Crossed rollers, 2 x 1.9 mm, enter a hardened bearing housing through a radial hole, and this part closes that hole and completes the track; one goes in each of 3,000 reducers a year. Measured from the housing's axis, the 3.5 mm hole runs from the bore at 19.8 mm to the outside at 26 mm, where a 90 degree cone opens it to 5 mm, a 2 mm dowel parallel to the axis crosses it at 23.3 mm, and the rollers' centres run at 19.75 mm in a 90 degree groove. Up to 2,550 rollers a minute pass over it in grease, each pressing with up to 48 N, so there must be no step in the track, and it must come out again when the rollers are changed for another size.

The nose is part of a raceway, so the plug is 100Cr6 like any roller track: turned, milled, tapped, cross drilled and hardened. Its groove is ground with the housing's while the dowel holds it, and the two then stay a pair.

The shank has 0.005 mm play in the hole. A 90 degree cone head stops the plug with the dowel holes in line; the dowel then draws the head 0.05 mm off its seat, so that only the dowel locates it. The dowel's hole is finished through both pieces together.

At the groove's root the relief is a narrow 60 degree vee. It leaves about 0.95 mm of steel before the dowel.

The outer end lies 0.2 mm below the rim. A slot 1 mm wide, in line with the groove, turns the plug to its angle, and an M2 thread 1.4 mm deep draws it out.

A dot in the outer end shows which way up the plug was ground. Turned half round, it would take the dowel just as well, and a groove ground 0.01 mm off the plug's centre line would then lie 0.02 mm out of line with the housing's, which makes a step. The dot is 0.5 mm wide and 0.2 mm deep, 1.5 mm from the centre and square to the slot; the plug is pinned for grinding, and every time after, with the dot toward the side where the dowel goes in.

The model, in build123d:

```python
"""Loading plug. Along X, with its origin on the housing's axis in the plane of the track. Its nose is part of the outer raceway."""

import math
from build123d import *

M2 = 2.0
M2_PITCH = 0.4
DOWEL_D = 2.0  # H7, for ISO 2338 pins
EDGE = 0.2  # broken edges
OUTSIDE_D = 52.0
RACE_BORE = 39.6  # the housing's bore at the track
ROLLER_D = 2.0
ROLLER_CIRCLE = 39.5
VEE = ROLLER_D / math.sqrt(2)  # from the roller circle to where the flanks would meet
RELIEF_W, RELIEF_DEPTH = 0.5, 1.45  # grinding relief, from the roller circle
PLUG_D = 3.5
PLUG_PLAY = 0.005  # its shank is ground to suit the hole
PLUG_SUNK = 0.2
PLUG_RELIEF_ANGLE = 60  # its grinding relief is a narrow vee, as wide as the housing's
PLUG_MOUTH_D, PLUG_HEAD_D = 5.0, 4.3  # a 90 degree cone leads it in, and stops its head with the pin's holes in line
PLUG_FLOAT = 0.05  # the pin alone locates it, and draws its head so far off the cone
PLUG_SLOT_W, PLUG_SLOT_DEPTH = 1.0, 0.3  # in line with the vee, to turn it by
PLUG_THREAD_DEPTH, PLUG_DRILL_DEPTH = 1.4, 2.2  # M2, to hold and to draw it by
PLUG_DOT_D, PLUG_DOT_DEPTH, PLUG_DOT_R = 0.5, 0.2, 1.5  # shows which way up it was ground
PLUG_ROOT_R = ROLLER_CIRCLE / 2 + VEE - RELIEF_W / 2 + RELIEF_W / 2 / math.tan(math.radians(PLUG_RELIEF_ANGLE / 2))
PIN_R = 23.3


def vee_groove(side):
    """Section (r, z) of a raceway with its relief; side is 1 for the outer and -1 for the inner."""
    half = [(0, VEE), (VEE - RELIEF_W / 2, RELIEF_W / 2), (RELIEF_DEPTH, RELIEF_W / 2)]
    return [(ROLLER_CIRCLE / 2 + side * r, z) for r, z in half + [(r, -z) for r, z in reversed(half)]]


nose, end, shank_r = RACE_BORE / 2, OUTSIDE_D / 2 - PLUG_SUNK, (PLUG_D - PLUG_PLAY) / 2
apex = (OUTSIDE_D - PLUG_MOUTH_D) / 2 + PLUG_FLOAT
with BuildPart() as plug:
    # Shank and cone head
    with BuildSketch():
        Polygon(
            (nose, 0), (end, 0), (end, PLUG_HEAD_D / 2), (apex + PLUG_HEAD_D / 2, PLUG_HEAD_D / 2), (apex + shank_r, shank_r),
            (nose + EDGE, shank_r), (nose, shank_r - EDGE), align=None,
        )
    revolve(axis=Axis.X)
    # The raceway and its relief, curved about the housing's axis
    with BuildSketch(Plane.XZ):
        front_edge, front_foot, *_, back_foot, back_edge = vee_groove(1)
        Polygon(back_edge, back_foot, (PLUG_ROOT_R, 0), front_foot, front_edge, align=None)
    revolve(axis=Axis.Z, mode=Mode.SUBTRACT)
    # Slot, drawing thread and pin hole
    with BuildSketch(Plane.YZ.offset(end)):
        Rectangle(PLUG_MOUTH_D, PLUG_SLOT_W)
    extrude(amount=-PLUG_SLOT_DEPTH, mode=Mode.SUBTRACT)
    with Locations(Plane.YZ.offset(end)):
        Hole(M2 / 2, PLUG_THREAD_DEPTH)
        Hole((M2 - M2_PITCH) / 2, PLUG_DRILL_DEPTH)
    with Locations((PIN_R, 0)):
        Hole(DOWEL_D / 2)
    # Dot, toward the back of the housing, where the pin goes in
    with Locations(Plane((end, 0, -PLUG_DOT_R), z_dir=(1, 0, 0))):
        Hole(PLUG_DOT_D / 2, PLUG_DOT_DEPTH)

result = plug.part
```
